- 30,000 a year, for a tin toy duck that holds a handlebar.
- This is the body-side half of its left arm. It carries the arm on the body and holds the outer half.
- Datum: the shoulder rivet's axis and the flat joint plane between the halves; x to the tail, z up, y toward the body.
- Body: a flat pad 6 mm across, at y 2.9, on the rivet's axis. A tubular rivet of 2 mm, with heads of 3.2 mm, joins the two sheets before the arm is closed.
- Outer half: 0.25 mm sheet with the same outline, from the shoulder's top at z 7 to the fingertips at z -38 and the thumb side at x -40. It offers flat ears, 2.5 mm wide and 0.8 mm long, near (-6, -6), (-13, -20), (12, -13) and (-3, -32).
- Handlebar: 3.4 mm wide. It comes from the front on the body side and ends at (-37.6, 1.5, -33.4).
- Handling loads only.

The rivet has to be set while the arm is still open, so this half goes on the body first and then closes round the other. That puts the hooks here. Four ears, 2.5 mm wide, turn round the outer half's ears and back behind them.

It is stamped from 0.25 mm DC01 tinplate: blanked, drawn and pierced. The shell is at most 2.7 mm deep, and a flat pad 6 mm across rises to 2.9 mm at the shoulder. The pad therefore stands proud of the rest of the arm and seats on the body. Its 2.2 mm hole gives the 2 mm rivet 0.2 mm of play.

The bar's end lies inside this half, so a notch between thumb and fingers lets it in from the front edge. Grooves and 1 mm gaps mark the fingers.

The part in CadQuery (millimetres):

```python
"""Left arm inner."""

import math
import cadquery as cq

TIN = 0.25  # printed tinplate
EYELET_HOLE = 2.2
ARM_INSIDE = 0.7  # depth of the inner half to that of the outer
ARM_PAD, PAD_R = 2.9, 3  # the shoulder's rivet pads
ARM_EAR_W = 2.5
ARM_EAR_OUT = 0.8
ARM = ((-0.5, 7, 1, 7, 0.7, 2), (-4.5, 5.5, 5, 5.8, 2.3, 2.2), (-6.6, 1, 8.2, 1, 3.2, 2.4), (-6.2, -7, 10.8, -7, 3.4, 2.4), (-5.2, -13, 12, -17, 3.5, 2.4),
       (-6, -16, 8.5, -26.3, 3.5, 2.4), (-9, -18.3, -1, -31.7, 3.5, 2.4), (-14, -20.3, -11, -34.2, 3.5, 2.4), (-19.5, -22, -19, -35, 3.6, 2.4),
       (-22.3, -24, -21.5, -33.3, 2.9, 2.3), (-24.5, -23.8, -23.3, -37.5, 3.2, 2.4), (-30, -23.2, -29.5, -38.2, 3.8, 2.5), (-36, -24.7, -36, -38, 3.2, 2.4),
       (-38.8, -27.5, -38.5, -35.5, 2, 2.2), (-39.7, -30.7, -39.6, -32, 0.8, 2))  # from the shoulder rivet
FINGERS = tuple((x, -35.5, 6.5, 1.3, 90, -0.7) for x in (-26.5, -29.8, -33.1))
HAND_NOTCH = ((-35, -34.2), (-36.2, -30.6), (-42, -32.6), (-41, -36.4))
FINGER_GAP, FINGER_GAP_Z = 1, -37  # between the fingers' tips: width, and where it ends
ARM_SEAM = ((ARM, 0, (-6, -6)), (ARM, 0, (-13, -20)), (ARM, 1, (12, -13)), (ARM, 1, (-3, -32)))


def across(y):
    """A sketch plane with the toy's x and z; it extrudes toward -y."""
    return cq.Workplane("XZ", origin=(0, y, 0))


def heading(a, b):
    return math.degrees(math.atan2(b[1] - a[1], b[0] - a[0]))


def polar(r, angle):
    return r * math.cos(math.radians(angle)), r * math.sin(math.radians(angle))


def ear(out, width, back):
    """A seam ear in the parting plane, along x, turned round the other piece's edge, and back."""
    root = -0.6 * TIN
    return (
        cq.Workplane("XY")
        .moveTo(root, 0)
        .lineTo(out, 0)
        .threePointArc((out + TIN / 2, -TIN / 2), (out, -TIN))
        .lineTo(out - back, -TIN)
        .lineTo(out - back, -2 * TIN)
        .lineTo(out, -2 * TIN)
        .threePointArc((out + 1.5 * TIN, -TIN / 2), (out, TIN))
        .lineTo(root, TIN)
        .close()
        .extrude(width / 2, both=True)
    )


def blend(rows, step):
    """Ribs at even steps, on smooth curves through the given ones."""
    spans = [max(math.dist((*a[:2], a[4]), (*b[:2], b[4])), math.dist(a[2:5], b[2:5])) for a, b in zip(rows, rows[1:])]
    rates = [[(v - u) / h for u, v in zip(a, b)] for a, b, h in zip(rows, rows[1:], spans)]
    slopes = [rates[0], *([2 * p * q / (p + q) if p * q > 0 else 0 for p, q in zip(a, b)] for a, b in zip(rates, rates[1:])), rates[-1]]
    count, ribs = round(sum(spans) / step), []
    for i in range(count + 1):
        s, k = i * sum(spans) / count, 0
        while k < len(spans) - 1 and s > spans[k]:
            s, k = s - spans[k], k + 1
        t, h = s / spans[k], spans[k]
        ribs.append([(1 + 2 * t) * (1 - t) ** 2 * a + t * (1 - t) ** 2 * h * p + t * t * (3 - 2 * t) * b + t * t * (t - 1) * h * q
                     for a, b, p, q in zip(rows[k], rows[k + 1], slopes[k], slopes[k + 1])])
    return ribs


def rib_points(rib, count, mounds, depth):
    x0, z0, x1, z1, high, full = rib
    points = []
    for k in range(count + 1):
        angle = k * math.pi / count
        c, s = math.cos(angle), abs(math.sin(angle))
        r = (abs(c) ** full + s**full) ** (-1 / full)
        x, y, z = x0 + (x1 - x0) * (1 - r * c) / 2, high * r * s, z0 + (z1 - z0) * (1 - r * c) / 2
        for mx, mz, long, wide, slant, rise in mounds:
            u, v = polar(math.dist((x, z), (mx, mz)), heading((mx, mz), (x, z)) - slant)
            y += rise * r * s * max(1 - (u / long) ** 2 - (v / wide) ** 2, 0) ** 2
        points.append(cq.Vector(x, y * depth, z))
    return points


def pressed(rows, wall, step, count, mounds, depth):
    """The solid under a pressed form, on the +y side of its parting plane. With wall: the room inside the sheet."""
    def past_parting(points):
        first, last = (cq.Vector(p.x, -p.y, p.z) for p in (points[1], points[-2]))
        return [first, *points, last]

    net = [past_parting(rib_points(rib, count, mounds, depth)) for rib in blend(rows, step)]
    middles = [(row[1] + row[-2]) * 0.5 for row in net]
    sections = []
    for i, row in enumerate(net):
        before, after = max(i - 1, 0), min(i + 1, len(net) - 1)
        normals = [(net[after][k] - net[before][k]).cross(row[k + 1] - row[k - 1]).normalized() for k in range(1, count + 2)]
        inward = -wall if normals[count // 2].y > 0 else wall
        points = [p + n * inward for p, n in zip(row[1:], normals)]
        if i in (before, after):  # the two ends are flat
            way = (row[-2] - row[1]).cross(cq.Vector(0, 1, 0)).normalized()
            way = way * math.copysign(1, way.dot(middles[before + after - i] - middles[i]))
            points = [p + way * (wall - (p - row[1]).dot(way)) for p in points]
        points = past_parting(points)
        sections.append(cq.Wire.assembleEdges([
            cq.Edge.makeSpline(points, parameters=list(range(count + 3))),
            cq.Edge.makeLine(points[-1], points[0]),
        ]))
    below = cq.Workplane("XY").box(500, 20, 500).translate((0, -10, 0))
    return cq.Workplane(obj=cq.Solid.makeLoft(sections)).cut(below)


def on_seam(rows, end, near):
    """The place on a form's rim, at the ribs' first (0) or second (1) end, that is nearest to a point; its x looks outward."""
    ribs = blend(rows, 0.5)
    rim = [tuple(rib[2 * end:2 * end + 2]) for rib in ribs]
    k = min(range(2, len(rim) - 2), key=lambda i: math.dist(rim[i], near))
    out = heading(rim[k - 2], rim[k + 2]) + 90
    if math.cos(math.radians(out - heading(ribs[k][2 - 2 * end:4 - 2 * end], rim[k]))) < 0:
        out += 180
    return cq.Location(cq.Vector(rim[k][0], 0, rim[k][1]), cq.Vector(0, 1, 0), -out)


def arm_form(wall):
    pad = across(ARM_PAD - wall).circle(PAD_R - wall / 2).extrude(2, taper=-20)  # rivet pad
    return pressed(ARM, wall, 1, 14, FINGERS, ARM_INSIDE).union(pad)


def hand_notches():
    """Between thumb and fingers, for the handlebar; and between the fingers' tips."""
    notch = cq.Workplane("XZ").polyline(HAND_NOTCH).close().extrude(5, both=True)
    gaps = (
        cq.Workplane("XZ")
        .pushPoints([(x, FINGER_GAP_Z - 1.5) for x, *_ in FINGERS])
        .slot2D(3, FINGER_GAP, 90)
        .extrude(5, both=True)
    )
    return notch, gaps


def arm_shell():
    shell = arm_form(0).cut(arm_form(TIN))
    for notch in hand_notches():
        shell = shell.cut(notch)
    return shell.cut(across(ARM_PAD).circle(EYELET_HOLE / 2).extrude(1, both=True))


half = arm_shell()
arm_ear = ear(ARM_EAR_OUT, ARM_EAR_W, ARM_EAR_OUT - 0.15).val()
for place in ARM_SEAM:
    half = half.union(cq.Workplane(obj=arm_ear.moved(on_seam(*place))))

result = half
```
